Upper part of a 50 mm bellows suction cup for carton-picking robots. Heights are from the plane where the cup seals on the work.

- **Job:** hold the cup on its fitting, fold up under vacuum, stop the goods firmly and spring back when vented.
- **Fitting, above:** 28 mm flange face at 29 mm. Below it are a 13 mm shoulder 3 mm long, an 11 mm stem, and a 14 mm collar 2 mm thick with its top at 21 mm. Air passage 8 mm. Pushed on by hand.
- **Soft lip, below:** cast polyurethane, 30 Shore A; joins on a level ring at 5.9 mm, from 30.4 to 38 mm in diameter. Its back slopes down at 25° to a rim 51.8 mm across and 2 mm high.
- **Motion:** 13.5 mm stroke; air must still flow at the stop.
- **Loads:** 42.4 N at each pick, 93.3 N at pull-off.
- **Room:** 62 mm across, folded.
- **Surroundings:** dust, 5 to 45 °C.
- **Quantity:** 50,000 a year.

The neck must grip a collar against 93.3 N while the wall below it folds by 13.5 mm. Polyurethane of 60 Shore A should do both. It is cast onto the lip before that has cured, so the ring joint cross-links without glue.

- **Neck:** a 10.5 mm bore stretches over the 11 mm stem and seals. The collar catches under a ledge and bears on about 59 mm² of it, between the 11 mm stem and the collar's 14 mm edge, which carries 93.3 / 59 = 1.6 MPa. An R0.4 at its root guards against tearing.
- **Wall:** the cone thins from about 3.1 mm at the neck to 2.4 mm beside the 52.5 mm crest, so bending gathers there. The fold below is 2.2 mm thick, with R1 inside the crest.
- **Stop:** four 4.8 mm studs end at 14.3 mm, just beyond the stroke. Air passes between them, and they clear the collar at 14.1 mm.
- **Casting:** 0.6° of draft on neck, bore and studs. Sprue and riser leave two 0.2 mm stubs on the seat.

The part in CadQuery (millimetres):

```python
"""Body. Neck, studs, upper cone, crest, fold and the upper half of the waist; the second pour."""

from math import cos, radians, sin, sqrt, tan
import cadquery as cq
from cadquery import Vector

HEIGHT = 29
NECK_D, NECK_EDGE_R, FOOT_R = 28, 0.4, 2
GATES, GATE_D, GATE_H, GATE_CIRCLE, GATE_ANGLE = 2, 4.4, 0.2, 22.6, 10  # stubs of the cut sprue and riser
DRAFT = 0.6  # on the neck, the bore and the studs
MOUTH_D, MOUTH_DEPTH, MOUTH_R, MOUTH_EDGE_R = 13, 3.3, 0.8, 0.6
BORE_D = 10.5
RECESS_D, RECESS_DEPTH = 14, 1
RECESS_R = 0.4  # at the root of the ledge, against tearing
LEAD_IN_R = 0.3  # on the way in only: the ledge that catches the collar keeps its edge
STUDS, STUD_EDGE_R = 4, 0.4
STUD_D, STUD_CIRCLE = 4.8, 19
STUD_Z, STUD_L = 14.3, 5.7
RING_D, RING_EDGE_R = 20.5, 0.3
RING_H, RING_ROOT_R = 1.3, 0.4  # proud of the roof and blended into it
OUTER_D, CREST_Z = 52.5, 12.4
BEAD_R, BEAD_PROUD, BEAD_BLEND_R = 1.2, 0.2, 0.8
CONE_ANGLE, FOLD_ANGLE = 39, 40
ROOF_ANGLE = 35  # the cone is stiff enough to press the waist onto round work
FOLD_WALL, FOLD_R = 2.2, 1  # wall under the crest and radius inside it; the waist stretches by less than half over the core
SEAL_D, LIP_D, RIM_H = 50, 51.8, 2
LIP_ANGLE, BACK_ANGLE = 22, 25
WAIST_D = 30
GROOVE_D, GROOVE_R = 38, 1


def toward(angle):
    """Unit vector in the half section (radius, height)."""
    return Vector(cos(radians(angle)), sin(radians(angle)))


def meet(a, angle_a, b, angle_b):
    """Where the line through a crosses the line through b."""
    return a + toward(angle_a) * ((b - a).cross(toward(angle_b)).z / sin(radians(angle_b - angle_a)))


RIM_R = (LIP_D - SEAL_D) / 2
RIM_TOP = Vector(LIP_D / 2, RIM_H)
SEAL_START = Vector(SEAL_D / 2, RIM_R) + toward(270 - LIP_ANGLE) * RIM_R
OFF_BACK, UP_FOLD, INTO_FOLD = toward(90 - BACK_ANGLE), toward(FOLD_ANGLE), toward(90 + FOLD_ANGLE)
GROOVE_CENTRE = meet(RIM_TOP + OFF_BACK * GROOVE_R, -BACK_ANGLE, Vector(GROOVE_D / 2 + GROOVE_R, 0), 90)
GROOVE_END = GROOVE_CENTRE + INTO_FOLD * GROOVE_R
GROOVE_MID = GROOVE_CENTRE + toward(135 + FOLD_ANGLE / 2) * GROOVE_R
WAIST_CORNER = meet(GROOVE_END + INTO_FOLD * FOLD_WALL, FOLD_ANGLE, SEAL_START, -LIP_ANGLE)
WAIST_OUT = toward((FOLD_ANGLE - LIP_ANGLE) / 2) * (1 / sin(radians(FOLD_ANGLE + LIP_ANGLE) / 2))  # corner to centre of a round of radius 1
WAIST_R = (WAIST_D / 2 - WAIST_CORNER.x) / (WAIST_OUT.x - 1)
WAIST_CENTRE = WAIST_CORNER + WAIST_OUT * WAIST_R
WAIST_END = WAIST_CENTRE + INTO_FOLD * WAIST_R
SEAM_Z = GROOVE_CENTRE.y
SEAM_OUT = Vector(GROOVE_D / 2, SEAM_Z)
SEAM_IN = Vector(WAIST_CENTRE.x - sqrt(WAIST_R**2 - (SEAM_Z - WAIST_CENTRE.y) ** 2), SEAM_Z)
WAIST_MID = WAIST_CENTRE + ((WAIST_END + SEAM_IN) * 0.5 - WAIST_CENTRE).normalized() * WAIST_R
RING_Z = STUD_Z + STUD_L
RECESS_Z, MOUTH_Z = RING_Z + RECESS_DEPTH, HEIGHT - MOUTH_DEPTH
NECK_TOP, MOUTH_TOP, BORE_TOP = Vector(NECK_D / 2, HEIGHT), Vector(MOUTH_D / 2, HEIGHT), Vector(BORE_D / 2, MOUTH_Z)
MOUTH_FLOOR = meet(MOUTH_TOP, 90 - DRAFT, BORE_TOP, 0)
RECESS_EDGE, RECESS_ROOT = Vector(RECESS_D / 2, RING_Z), Vector(RECESS_D / 2, RECESS_Z)
BORE_END = meet(BORE_TOP, 90 + DRAFT, RECESS_ROOT, 0)
RING_EDGE, ROOF_ROOT = Vector(RING_D / 2, RING_Z), Vector(RING_D / 2, RING_Z + RING_H)
FOLD_CORNER = meet(WAIST_END, FOLD_ANGLE, ROOF_ROOT, -ROOF_ANGLE)
BEAD_CENTRE = Vector(OUTER_D / 2 - BEAD_R, CREST_Z)
CONE_END = BEAD_CENTRE + toward(90 - CONE_ANGLE) * (BEAD_R - BEAD_PROUD)
FOLD_END = meet(GROOVE_END, FOLD_ANGLE, BEAD_CENTRE, 90 + FOLD_ANGLE)
FOOT = meet(CONE_END, -CONE_ANGLE, NECK_TOP, 90 + DRAFT)
# Where the bead leaves the cone and the fold
BEAD_TOP = CONE_END - toward(-CONE_ANGLE) * sqrt(BEAD_R**2 - (CONE_END - BEAD_CENTRE).Length ** 2)
BEAD_BOTTOM = FOLD_END - UP_FOLD * sqrt(BEAD_R**2 - (FOLD_END - BEAD_CENTRE).Length ** 2)

outline = (
    cq.Workplane("XY")
    .polyline([BEAD_TOP, FOOT, NECK_TOP, MOUTH_TOP, MOUTH_FLOOR, BORE_TOP, BORE_END,
               RECESS_ROOT, RECESS_EDGE, RING_EDGE, ROOF_ROOT, FOLD_CORNER, WAIST_END])
    .threePointArc(WAIST_MID, SEAM_IN)
    .lineTo(SEAM_OUT.x, SEAM_OUT.y)
    .threePointArc(GROOVE_MID, GROOVE_END)
    .lineTo(BEAD_BOTTOM.x, BEAD_BOTTOM.y)
    .threePointArc(Vector(OUTER_D / 2, CREST_Z), BEAD_TOP)
    .close()
)
section = cq.Sketch().face(outline.val())
for corner, radius in [
    (BEAD_TOP, BEAD_BLEND_R),
    (BEAD_BOTTOM, BEAD_BLEND_R),
    (FOOT, FOOT_R),
    (NECK_TOP, NECK_EDGE_R),
    (MOUTH_FLOOR, MOUTH_R),
    (MOUTH_TOP, MOUTH_EDGE_R),
    (BORE_TOP, LEAD_IN_R),
    (RECESS_ROOT, RECESS_R),
    (RING_EDGE, RING_EDGE_R),
    (ROOF_ROOT, RING_ROOT_R),
    (FOLD_CORNER, FOLD_R),
]:
    section = section.reset().vertices(cq.selectors.NearestToPointSelector(corner.toTuple())).fillet(radius)
section = section.reset()

body = cq.Workplane("XZ").placeSketch(section).revolve(360, (0, 0, 0), (0, 1, 0))

# Studs
stud_h = STUD_L + RING_H
stud = cq.Solid.makeCone(STUD_D / 2, STUD_D / 2 + stud_h * tan(radians(DRAFT)), stud_h)
studs = (
    cq.Workplane("XY", origin=(0, 0, STUD_Z))
    .polarArray(STUD_CIRCLE / 2, 0, 360, STUDS)
    .eachpoint(lambda place: stud.moved(place))
)
body = body.union(studs)
body = (
    body.faces("|Z")
    .filter(lambda face: abs(face.Center().z - STUD_Z) < STUD_EDGE_R)
    .edges()
    .fillet(STUD_EDGE_R)
)

# Stubs of the sprue and the riser
gates = (
    cq.Workplane("XY", origin=(0, 0, HEIGHT))
    .polarArray(GATE_CIRCLE / 2, GATE_ANGLE, 360, GATES)
    .circle(GATE_D / 2)
    .extrude(GATE_H)
)

result = body.union(gates)
```
